This bracket carries a prosthetic thumb on a 4.97 mm bending axle and swings with it on a parallel-sided upright shaft of the same diameter; taking the bending axle as datum (x along it, y outward, z up), the shaft stands at y -20, between a bush flange at z -13.5 and a gear hub at z -6.8, with a 2 mm cross pin at z -10.1. The thumb's housing is 13.4 mm wide and turns between upright-and-beyond and 88° outward, where its round head reaches y -8.4 and must stop, while a 3 mm steel strap from the fixed worm wheel is held between two 2 mm pins at y -9.6, z 1.7 and y -10, z 6.7. Loads are 267 N down the thumb and 3.75 N m of bending torque, about 400 N at the pins; it is handled daily, splashed, and needed 150 times a year.

The thumb's push of 267 N acts 20 mm from the shaft, a tilting moment of 5.3 N m. That calls for a stiff one-piece part, so the bracket is milled from 7075-T6 and anodised black.

- Two cheeks stand 13.9 mm apart, 0.25 mm clear of the housing on each side. Each is 2.35 mm thick. The push presses on the axle's holes with 267/(2 × 5 × 2.35) = 11 MPa.
- The cheeks reach back to y -11.8 and up to z 9.4, to hold the two strap pins. There, 400 N gives 400/(2 × 2 × 2.35) = 43 MPa.
- The hub is 12 mm wide and 6.7 mm high, and fills the space between bush and gear. A spring pin through it carries the torque without play.
- A pad on the web at y -8.4 stops the housing's head, so the open position is fixed by metal.
- The underside is rounded, and a 1.5 mm hole in one cheek lets grease in.

The model, in CadQuery:

```python
"""Thumb bracket."""

import math
import cadquery as cq

THUMB_REACH, THUMB_Z = 20, 48  # from the thumb's rotation axis to the flexion axis
THUMB_TILT = 30
THUMB_OPENS = 58
PIN_D = 2
PIN_HOLE = 2.05
LEAD_IN = 0.3
CHEEK_GAP = 13.9
FORK_BACK = 15.2
TOP_R = 5.5
TOP_Z = 3.2
BUSH_D = 5
FLAT = 3.5
STRAP_T = 3
BRACKET_W, BRACKET_R, BRACKET_FLOOR, BRACKET_CHIN, HUB_R, HUB_TOP, CHEEK_Y, CHEEK_TOP, WEB_END = 18.6, 9, -13.5, 10, 6, -6.8, -11.8, 9.4, -10
GREASE_HOLE, GREASE_AT = 1.5, (-4.5, -5)
ANCHOR_AT = 9.4
THUMB_STRAP_AT = 55
SWIVEL_BUSH_D = 5
SWIVEL_PIN_Z = 37.9


def belt_runs(circles):
    """The straight runs of a belt round the circles: where each starts and ends."""
    runs = []
    for (ax, ay, ar), (bx, by, br) in zip(circles, [*circles[1:], circles[0]]):
        out = math.atan2(by - ay, bx - ax) - math.acos((ar - br) / math.hypot(bx - ax, by - ay))
        runs.append(((ax + ar * math.cos(out), ay + ar * math.sin(out)), (bx + br * math.cos(out), by + br * math.sin(out))))
    return runs


def belt(workplane, circles):
    """A closed belt round the circles, drawn on the workplane."""
    runs = belt_runs(circles)
    path = workplane.moveTo(*runs[0][0])
    for (_, arrive), (leave, _) in zip(runs, [*runs[1:], runs[0]]):
        path = path.lineTo(*arrive)
        if math.dist(arrive, leave) > 1e-6:
            path = path.tangentArcPoint(leave, relative=False)
    return path.close()


def slab(circles, width):
    """A side outline, extruded across the digit."""
    return belt(cq.Workplane("YZ", origin=(-width / 2, 0, 0)), circles).extrude(width)


def prism(circles, z):
    """A plan outline, extruded between two heights."""
    return belt(cq.Workplane("XY", origin=(0, 0, z[0])), circles).extrude(z[1] - z[0])


def bore(d, start, end):
    """A hole along z with a lead-in at each end."""
    profile = [(0, start), (d / 2 + LEAD_IN, start), (d / 2, start + LEAD_IN), (d / 2, end - LEAD_IN), (d / 2 + LEAD_IN, end), (0, end)]
    return cq.Workplane("XZ").polyline(profile).close().revolve(360, (0, 0, 0), (0, 1, 0))


def across(d, *points, half=30):
    """Round holes along x, at points of (y, z)."""
    return cq.Workplane("YZ", origin=(-half, 0, 0)).pushPoints(points).circle(d / 2).extrude(2 * half)


STRAP_ANGLE = math.radians(THUMB_TILT + THUMB_STRAP_AT)
ANCHORS = [(-h * math.cos(STRAP_ANGLE) - ANCHOR_AT * math.sin(STRAP_ANGLE), h * math.sin(STRAP_ANGLE) - ANCHOR_AT * math.cos(STRAP_ANGLE))
           for h in (FLAT - PIN_D / 2 - 0.02, FLAT + STRAP_T + PIN_D / 2 + 0.02)]
BRACKET_SIDE = [(-THUMB_REACH - HUB_R - 1, BRACKET_FLOOR, 0), (WEB_END, BRACKET_FLOOR + BRACKET_CHIN, BRACKET_CHIN), (0, 0, BRACKET_R), (CHEEK_Y + 2.5, CHEEK_TOP - 2.5, 2.5),
                (CHEEK_Y - 2.1, HUB_TOP + 2.1, -2.1), (-THUMB_REACH - HUB_R - 1, HUB_TOP, 0)]
BRACKET_PLAN = [(0, -THUMB_REACH, HUB_R), (BRACKET_W / 2 - 4, CHEEK_Y, 4), (BRACKET_W / 2, 12, 0), (-BRACKET_W / 2, 12, 0), (4 - BRACKET_W / 2, CHEEK_Y, 4)]
OPEN_ANGLE = math.radians(THUMB_TILT + THUMB_OPENS)
THUMB_STOP = (FORK_BACK - TOP_R) * math.cos(OPEN_ANGLE) - TOP_Z * math.sin(OPEN_ANGLE) - TOP_R  # wide open, the housing's head meets a pad on the bracket's web
HALF_GAP = [(1.5, THUMB_STOP - 1, -1), (CHEEK_GAP / 2 - 2.1, THUMB_STOP - 0.2, 2.1), (CHEEK_GAP / 2 - 2.1, BRACKET_R + 1, 2.1)]
BRACKET_GAP = [*HALF_GAP, *[(-x, y, r) for x, y, r in reversed(HALF_GAP)]]

bracket = (
    slab(BRACKET_SIDE, BRACKET_W)
    .intersect(prism(BRACKET_PLAN, (-20, 20)))
    .cut(prism(BRACKET_GAP, (-20, 20)))
    .cut(cq.Workplane("XY").box(CHEEK_GAP, 20, 20 - HUB_TOP, centered=(True, False, False)).translate((0, -20, HUB_TOP)))
    .cut(bore(BUSH_D, -BRACKET_W / 2, BRACKET_W / 2).rotate((0, 0, 0), (0, 1, 0), 90))
    .cut(across(PIN_HOLE, *ANCHORS))
    .cut(bore(SWIVEL_BUSH_D, BRACKET_FLOOR, 0).translate((0, -THUMB_REACH, 0)))
    .cut(across(PIN_D, (-THUMB_REACH, SWIVEL_PIN_Z - THUMB_Z)))
    .cut(cq.Workplane("YZ").center(*GREASE_AT).circle(GREASE_HOLE / 2).extrude(-BRACKET_W))
)

result = bracket
```
